Needed: the small gear on the motor that turns a welding robot about its base. 2,000 a year, running in grease. All depths count from the shoulder of the motor's shaft.

- Shaft: 19 mm, ending 22 mm beyond the shoulder, with an M8 thread in its end and a key 6 mm wide. The shoulder is 23 mm across.
- An M8 cap screw with a hardened washer, 24 x 3 mm, holds the gear on.
- Mate: 78 teeth, module 2, 20° pressure angle, at 98 mm centre distance. Its teeth lie from 17 to 29 mm deep and are thinned by 0.09 mm.
- Room: a bore of 50 mm, closed 34 mm deep.
- Torque: 9.7 N m at peak. Speed: up to 4,450 rpm, both ways.
- Hardening moves a tooth by up to 0.05 mm, and we do not grind flanks. The pair must never bind.

Centre distance and mate give the teeth: 2 x 98/2 − 78 = 20, enough to avoid undercut. At peak the tooth force is 9.7/0.020 = 485 N, or about 63 MPa at the root over the mate's 12 mm. The flanks need a hard skin more than the root needs strength, hence 16MnCr5, hobbed and case-hardened.

The teeth are 15 mm wide and overlap the mate by 1.5 mm at each side. A hub of 30 x 15.5 mm carries them down from the shoulder.

The room is short, so the screw sinks into the gear: a recess of 25 x 8 mm takes the washer and leaves 5 mm under the tooth roots. The bore left is 22.5 mm long, 0.5 more than the shaft, so the washer clamps the gear and not the shaft's end.

Each tooth is thinned by 0.09 mm. If both gears stray the tight way, 0.08 mm of backlash remains. Bore and seating face are ground after hardening, and the keyway is broached.

The model, in FreeCAD:

```python
"""J1 pinion. It stands on its toothed end: z = 0 lies 30.5 deep, and the hub's end at z = 30.5 sits on the shaft's shoulder."""

import math
import FreeCAD as App
import Part
from FreeCAD import Vector

QUENCH = 0.05  # a hardened tooth strays by so much

# A spur gear with teeth from z = 0 to width, then a hub; the recess takes an end screw (both: diameter, length).
module = 2
teeth = 20
width = 15
bore = 19
hub = (30, 15.5)
recess = (25, 8)
edge = 0.3
length = width + hub[1]

key_width, key_deep = 6, 2.8  # DIN 6885: width, hub depth

# Of one gear: a pair keeps 0.04 modules where both have strayed the tight way.
backlash = 0.02 * module + QUENCH


def polar(radius, angle):
    return Vector(radius * math.cos(math.radians(angle)), radius * math.sin(math.radians(angle)), 0)


def spun(points):
    """Revolves the corners (radius, z) about z."""
    corners = [Vector(r, 0, z) for r, z in points]
    section = Part.Face(Part.makePolygon(corners + corners[:1]))
    return section.revolve(Vector(0, 0, 0), Vector(0, 0, 1), 360)


def section():
    pressure, pitch = math.radians(20), module * teeth / 2
    base, root, tip = pitch * math.cos(pressure), pitch - 1.25 * module, pitch + module

    def half(r):
        roll = math.acos(min(base / r, 1))
        thick = (math.pi * module / 2 - backlash) / (2 * pitch)
        return math.degrees(thick + math.tan(pressure) - pressure - math.tan(roll) + roll)

    edges, step = [], 360 / teeth
    for k in range(teeth):
        rise, fall = ([polar(r, k * step + side * half(r)) for r in (root, base, pitch, tip)] for side in (-1, 1))
        edges += [
            Part.makeLine(rise[0], rise[1]),
            Part.Arc(rise[1], rise[2], rise[3]).toShape(),
            Part.makeLine(rise[3], fall[3]),
            Part.Arc(fall[3], fall[2], fall[1]).toShape(),
            Part.makeLine(fall[1], fall[0]),
            Part.makeLine(fall[0], polar(root, (k + 1) * step - half(root))),
        ]
    return Part.Face(Part.Wire(edges))


piece = section().extrude(Vector(0, 0, width))
piece = piece.fuse(Part.makeCylinder(hub[0] / 2, hub[1], Vector(0, 0, width)))

mouth, r = recess[0] / 2, bore / 2
piece = piece.cut(spun([
    (0, 0),
    (mouth + edge, 0),
    (mouth, edge),
    (mouth, recess[1]),
    (r + edge, recess[1]),
    (r, recess[1] + edge),
    (r, length - edge),
    (r + edge, length),
    (0, length),
]))

# the keyway, toward +x
piece = piece.cut(Part.makeBox(r + key_deep, key_width, length, Vector(0, -key_width / 2, 0)))

result = piece.removeSplitter()
Part.show(result)
```
